The last rib before the tip of a drone's wing holds the two skins to shape and passes their air load to the spars. The bare section here is NACA 3414 with a chord of 262 mm; the skins lie on its outside.

Measured aft from the section's nose, the leading-edge strip ends at 9.3 mm and the main spar, 6 mm thick, has its front at 55 mm. The spar crosses the full depth, but has a notch 6.1 mm high in its lower edge for this rib. The spar that carries the aileron hinges has its front face at 184 mm. At 4 g the rib collects about 33 N. Each aircraft has one in each wing, so 40 are needed a year.

33 N spread along a rib 175 mm long is very little, so 2 mm plywood is enough, and laser cutting gives the curved outline directly. The edge lies 0.1 mm inside the bare section to leave room for glue.

The rib runs in one piece from the leading edge to the aileron's spar. A slot about 6.2 mm wide, open at the top, lets it rise on to the main spar from below. It leaves a 6 mm bridge at the bottom, which enters the spar's notch, so both parts stay whole where they cross.

Four holes of 16, 22, 21 and 16 mm lighten it. They are centred on the camber line, which leaves at least 6 mm of wood above and below each for the skins to glue to. The rib is flat and unhanded, so one drawing serves both wings.

CAD program (FreeCAD, mm):

```python
"""Outer rib D. X runs aft and Y up from the leading edge at the wing's root, so the section's nose lies at (73.9, 11.8)."""

import math
import FreeCAD as App
import Part
from FreeCAD import Vector

SIDES = (1, -1)
BOND = 0.1
RIB_PLY = 2
WING_FOIL, SKIN = (0.14, 0.03), 1
SKIN_RUN = (0.012, 0.998)  # shares of the chord at which a skin begins and ends
EDGE_SEAT = 7
JOINT_X = 465
TIP_X = 1462
CHORD, TIP_CHORD, TIP_SWEEP, TIP_RISE = 380, 260, 75, 12
SPAR_THICK = 6
SPAR_PLACE = 0.21
SPAR_BRIDGE = 6
OUTER_RIBS = (900, 1080, 1260, 1446)
HINGE_GAP = 1.5
AILERON_CHORD = 70


def window(xs, ys, thick):
    """A rectangular cutter through a sheet that lies on the XY plane."""
    return Part.makeBox(xs[1] - xs[0], ys[1] - ys[0], thick + 2, Vector(xs[0], ys[0], -1))


def ordinate(foil, u, side):
    """Height of a four-digit NACA section at u of its chord."""
    thick, camber = foil
    half = 5 * thick * (0.2969 * math.sqrt(u) - 0.126 * u - 0.3516 * u ** 2 + 0.2843 * u ** 3 - 0.1036 * u ** 4)
    return camber * (u * (0.8 - u) / 0.16 if u < 0.4 else (1 - u) * (0.2 + u) / 0.36) + side * half


def foil_point(foil, chord, side, u, off=0.0):
    """The point that lies off outside the bare aerofoil at u of its chord."""
    def curve(s):
        return Vector(chord * s * s, chord * ordinate(foil, s * s, side), 0)

    s = math.sqrt(u)
    tangent = curve(s) - curve(s - 1e-6) if u else Vector(0, side, 0)
    tangent.normalize()
    return curve(s) + Vector(-tangent.y, tangent.x, 0) * (side * off)


def foil_edge(foil, chord, side, off=0.0, upto=1.0):
    """One side of a section from the nose aft."""
    b = math.sqrt(upto)
    points = [foil_point(foil, chord, side, (b * k / 20) ** 2, off) for k in range(21)]
    spline = Part.BSplineCurve()
    spline.interpolate(Points=points, Parameters=[float(k) for k in range(21)])
    return spline.toShape()


def foil_face(foil, chord, off=-BOND, upto=0.96):
    upper, lower = (foil_edge(foil, chord, side, off, upto) for side in SIDES)
    top, bottom = (foil_point(foil, chord, side, upto, off) for side in SIDES)
    return Part.Face(Part.Wire([lower, Part.makeLine(bottom, top), upper]))


def planform(x):
    """Leading edge, rise and chord of the wing at x."""
    t = max(x - JOINT_X, 0) / (TIP_X - JOINT_X)
    return TIP_SWEEP * t, TIP_RISE * t, CHORD + (TIP_CHORD - CHORD) * t


def lip_line():
    """The ends, in plan, of the outer panel's lip that the skins butt against."""
    ends = []
    for x in (JOINT_X + 0.8, TIP_X - BOND):
        nose, _, chord = planform(x)
        ends.append(Vector(x, nose + SKIN_RUN[0] * chord - 0.8 * SKIN, 0))
    return ends


def rib_front(x):
    """Where a rib at x meets the back of the leading edge."""
    a, b = lip_line()
    along = (b - a).normalize()
    back = a + Vector(-along.y, along.x, 0) * EDGE_SEAT
    return back.y + (x - back.x) * along.y / along.x


def wing_inside(x, ys, side):
    """How far up or down a piece between two ys may reach at x."""
    nose, rise, chord = planform(x)
    return rise + side * (min(side * chord * ordinate(WING_FOIL, (y - nose) / chord, side) for y in ys) - BOND)


def spar_front(x):
    nose, _, chord = planform(x)
    return nose + SPAR_PLACE * chord


def aileron_hinge(x):
    """How far aft the aileron's hinge lies at x."""
    nose, _, chord = planform(x)
    return nose + chord - AILERON_CHORD


def rib(x, thick, bores, slots, end):
    """A rib with its inboard face at x. Slots take the spars from above; end cuts it off at the aileron's spar"""
    nose, rise, chord = planform(x + thick)
    face = foil_face(WING_FOIL, chord).translated(Vector(nose, rise, 0))
    piece = face.extrude(Vector(0, 0, thick))
    cutters = [window((-10, rib_front(x + thick)), (-50, 80), thick)]
    for (cx, cy), d in bores:
        cutters.append(Part.makeCylinder(d / 2, thick + 2, Vector(cx, cy, -1)))
    for ys in slots:
        cutters.append(window(ys, (wing_inside(x, ys, -1) + SPAR_BRIDGE, 80), thick))
    cutters.append(window((end, 2 * CHORD), (-50, 80), thick))
    for cutter in cutters:
        piece = piece.cut(cutter)
    return piece


def spar_slot(x, thick):
    return spar_front(x) - 0.05, spar_front(x + thick) + SPAR_THICK + 0.05


x = OUTER_RIBS[3]

nose, rise, chord = planform(x)
bores = [((nose + u * chord, rise + chord * ordinate(WING_FOIL, u, 0)), round(d * chord)) for u, d in ((0.12, 0.06), (0.33, 0.085), (0.46, 0.08), (0.58, 0.06))]

result = rib(x, RIB_PLY, bores, [spar_slot(x, RIB_PLY)], aileron_hinge(x + RIB_PLY) - HINGE_GAP - SPAR_THICK - 0.02)
Part.show(result)
```
